High-voltage bushings pass through the 3 mm stainless side wall of a gas-filled outdoor tank. Each needs a firm, tight seat on the wall's outside. Six per product make 7,200 a year.

From the bushing's axis and the wall's outer face:

- Wall opening 72 mm, for a bushing root of 70 mm.
- The bushing's flat collar, 100 mm across, rests 10 mm outside the wall and must bear on a hard face, not on rubber.
- Seal: one O-ring, 80 mm inside, 4 mm cord.
- Three M8 weld studs with 9 mm feet, at 70 mm radius and at 90°, 220° and 320°, hold the bushing down with 7.5 kN in all. This pull must not bend the wall.
- The next bushing's axis is 135 mm to either side. Three stand in a row, and the middle one's seat and studs are turned by 180°.
- The seat is welded gas-tight to the wall.

Each stud pulls with 2.5 kN, 20 mm outside the collar's edge. If the studs stood on 3 mm sheet, they would dish it and open the seal. So one plate carries both the studs and the collar, and the force closes inside it. It fills the 10 mm between wall and collar.

The outline is a 112 mm disc, large enough to back the whole collar, with three ears of 12 mm radius for the stud feet. The ears reach 66 mm sideways, inside the 67.5 mm that is half the pitch. All the same way up, neighbouring ears would stand under 4 mm apart, too close to weld round; with the middle seat turned, the gap is 20 mm. It is laser cut from stainless 304, with the 72 mm hole.

Only the O-ring groove is milled. It is 5 mm wide and 3.1 mm deep, so the cord is squeezed by 0.9 of 4 mm, or 22%, when the collar lands. Its inner wall is 80.5 mm across, which stretches the ring slightly and holds it in place while the bushing goes in.

The part in build123d (millimetres):

```python
"""Bushing seat. It is seal-welded to the wall and carries the clamp's studs, so that their pull doesn't pass through the sheet. The collar lies hard on it."""

import math
from build123d import *

ZERO = Vector(0, 0)


def polar(radius, angle):
    return Vector(radius, 0).rotate(Axis.Z, angle)


def heading(v):
    return math.degrees(math.atan2(v.Y, v.X))


ROOT_HOLE = 72
BUSHING_SEAT, BUSHING_GROOVE = 10, (85.5, 5, 3.1)  # the seat's thickness; mean diameter, width and depth of its groove, whose inner wall holds an O-ring 80 x 4 lightly stretched
CLAMP_RING_R = 56
CLAMP_EAR_R = 70
CLAMP_EAR_NOSE = 12
CLAMP_EARS = (90, 220, 320)


def outline(*points, plane=Plane.XY):
    """A polygon; a third number rounds that corner."""
    with BuildSketch() as sketch:
        with BuildLine():
            Polyline(*[tuple(p)[:2] for p in points], close=True)
        make_face()
        for p in points:
            if isinstance(p, tuple) and len(p) == 3:
                fillet(sketch.vertices().sort_by_distance(p[:2])[0], p[2])
    face = sketch.face()
    return plane * (face if face.normal_at().Z > 0 else -face)


def turn(*points, mode=Mode.ADD):
    """Revolves (radius, z) points about z."""
    revolve(outline(*points, plane=Plane.XZ), Axis.Z, mode=mode)


def shaft(start, *steps, bore=0, edge=0.0, mode=Mode.ADD):
    """A stepped round from z = start; each step is (diameter, the z at which it ends)."""
    points, z = [], start
    for d, end in steps:
        points += [(d / 2, z), (d / 2, end)]
        z = end
    if edge:
        first, last = points[0][0], points[-1][0]
        points = [(first - edge, start), (first, start + edge), *points[1:-1], (last, z - edge), (last - edge, z)]
    turn((bore / 2, start), *points, (bore / 2, z), mode=mode)


def drill(d, *points):
    with Locations(*(points or [ZERO])):
        Cylinder(d / 2, 1200, mode=Mode.SUBTRACT)


def arm(*eyes):
    """Circles (centre, radius), each joined to the next by its tangents."""
    webs = []
    for (a, ra), (b, rb) in zip(eyes, eyes[1:]):
        way, spread = heading(b - a), math.degrees(math.acos((ra - rb) / (b - a).length))
        webs.append([a + polar(ra, way - spread), b + polar(rb, way - spread), b + polar(rb, way + spread), a + polar(ra, way + spread)])
    with BuildSketch() as sketch:
        for web in webs:
            Polygon(*web, align=None)
        for centre, radius in eyes:
            with Locations(centre):
                Circle(radius)
    return sketch.sketch


def ring_groove(size, z, way):
    mean, wide, deep = size
    shaft(z, (mean + wide, z + way * deep), bore=mean - wide, mode=Mode.SUBTRACT)


def eared_plate(t):
    for a in CLAMP_EARS:
        extrude(arm((ZERO, CLAMP_RING_R), (polar(CLAMP_EAR_R, a), CLAMP_EAR_NOSE)), t)


with BuildPart() as part:
    eared_plate(BUSHING_SEAT)
    drill(ROOT_HOLE)
    ring_groove(BUSHING_GROOVE, BUSHING_SEAT, -1)

result = part.part
```
